The upper and lower skins of a drone's left wing meet edge to edge along the leading edge, and this piece joins them from inside; 120 are needed a year. It lies between two ribs whose facing sides are 331 and 445 mm from the centre line. With x measured aft from the leading edge on the centre line, and y outward from the centre line, the leading edge runs from x 42 at y 325 to x 84 at y 480, in a fair curve that bows up to 1.1 mm ahead of the straight line. Eight millimetres behind it, the outer surface stands 17.5 mm above and 11 mm below the chord plane at y 325, and 14.3 and 9.4 mm at y 480. The skins are 1 mm thick and are glued on with a 0.1 mm glue line. The piece sees only air loads and knocks in handling.

Two 1 mm edges give a butt joint almost no glue area, so both skins need a lap behind them. The strip is a curved channel that follows their inner faces, 1.1 mm inside the outer surface. It reaches back to 8 mm behind the leading edge, which gives each skin more than 10 mm of lap round the curve.

The section changes along the length and the edge is swept, so a bent or extruded strip would not fit. Powder printing in PA12 follows the shape directly.

The wall is 1.2 mm: close to the skin's own thickness, and light. The strip is 113 mm long and stops 0.5 mm short of each rib, so it drops in without trimming. It has no holes or clips, as the glue holds it.

The model, in CadQuery:

```python
"""Left panel strip, in its place on the aircraft: x aft, z up from the chord plane, and y negative on the left wing."""

import math
import cadquery as cq

LOWER, UPPER = -1, 1
WING = [  # y, leading edge, trailing edge, height of the back, depth of the belly
    (0, 0, 622, 70, 44),
    (160, 10, 607, 66, 41),
    (325, 42, 562, 55, 33),
    (480, 84, 494, 40, 25),
    (600, 120, 455, 31, 20),
    (735, 165, 444, 24, 16),
    (870, 213, 462, 20.5, 13.5),
    (1020, 267, 497, 18, 12),
    (1270, 359, 558, 14.5, 9.5),
    (1400, 416, 589, 12, 8),
    (1530, 488, 620, 8.5, 5.5),
    (1600, 535, 635, 4, 3),
]
AEROFOIL = {UPPER: ((2.6, 2.95, 1.1), (2.6, 2.3, 0.3)), LOWER: ((2.75, 2.55, 3.0), (2.75, 3.5, 3.2))}
AEROFOIL_BLEND = (520, 870)
TAIL_EDGE = 0.5  # each skin's share of the blunt trailing edge
SKIN = 1.0
BOND = 0.1  # glue line
INSIDE = SKIN + BOND
SEAM_Y = 325
PLY = 3
STRIP_REACH, STRIP_T = 8, 1.2  # the lap behind the leading edge's seam
ROOT_FACE = SEAM_Y + 2 * PLY
RIB_A_Y = 446.5


def station(y):
    """Leading edge, trailing edge, back and belly at y, on fair curves through the rows."""
    rows = [(-WING[1][0], *WING[1][1:]), *WING]
    k = min(sum(row[0] <= abs(y) for row in rows), len(rows) - 1)

    def slope(i, c):
        a, b = rows[i - 1], rows[i]
        before = (b[c] - a[c]) / (b[0] - a[0])
        if i + 1 == len(rows):
            return before
        n = rows[i + 1]
        after = (n[c] - b[c]) / (n[0] - b[0])
        return (before * (n[0] - b[0]) + after * (b[0] - a[0])) / (n[0] - a[0])

    h = rows[k][0] - rows[k - 1][0]
    t = (abs(y) - rows[k - 1][0]) / h
    return [
        (1 - t) ** 2 * ((1 + 2 * t) * rows[k - 1][c] + t * h * slope(k - 1, c))
        + t * t * ((3 - 2 * t) * rows[k][c] + (t - 1) * h * slope(k, c))
        for c in range(1, 5)
    ]


def height(x, y, side, depth=0):
    """z of the back or belly, or of the surface that lies depth inside it."""
    nose, tail, back, belly = station(y)
    out = min(max((abs(y) - AEROFOIL_BLEND[0]) / (AEROFOIL_BLEND[1] - AEROFOIL_BLEND[0]), 0), 1)
    a, b, c = (inner + (outer - inner) * out * out * (3 - 2 * out) for inner, outer in zip(*AEROFOIL[side]))
    high = back if side == UPPER else belly

    def curve(s):
        return high * math.sqrt(s) * (1 - s) * (a * (1 - s) ** 2 + 2 * b * s * (1 - s) + c * s * s) + TAIL_EDGE * s

    s = max((x - nose - depth) / (tail - nose - depth), 0)
    rise = (curve(s + 1e-8) - curve(s)) / 1e-8 / (tail - nose)
    return side * (curve(s) - depth * (math.hypot(1, rise) - rise * (1 - s) + 0.3 * (1 - math.sqrt(s)) ** 30))


def steps(a, b, count):
    return [a + (b - a) * k / count for k in range(count + 1)]


def nose_line(y, depth, reach):
    """Points at that depth inside both skins, round the leading edge from and to reach behind it."""
    spots = [(station(y)[0] + depth + (reach - depth) * t * t, t) for t in steps(-1, 1, 12)]
    return [cq.Vector(x, y, height(x, y, UPPER if t > 0 else LOWER, depth) if t else 0) for x, t in spots]


def band(outer, inner):
    """The outline between two rows of points."""
    turns = list(range(len(outer)))
    return cq.Wire.assembleEdges(
        [
            cq.Edge.makeSpline(outer, parameters=turns),
            cq.Edge.makeLine(outer[-1], inner[-1]),
            cq.Edge.makeSpline(inner[::-1], parameters=turns),
            cq.Edge.makeLine(inner[0], outer[0]),
        ]
    )


y0 = ROOT_FACE + 0.5
y1 = RIB_A_Y - PLY / 2 - 0.5

strip = cq.Solid.makeLoft(
    [
        band(nose_line(y, INSIDE, STRIP_REACH), nose_line(y, INSIDE + STRIP_T, STRIP_REACH))
        for y in steps(y0, y1, 7)
    ]
)

result = cq.Workplane(obj=strip).mirror("XZ")
```
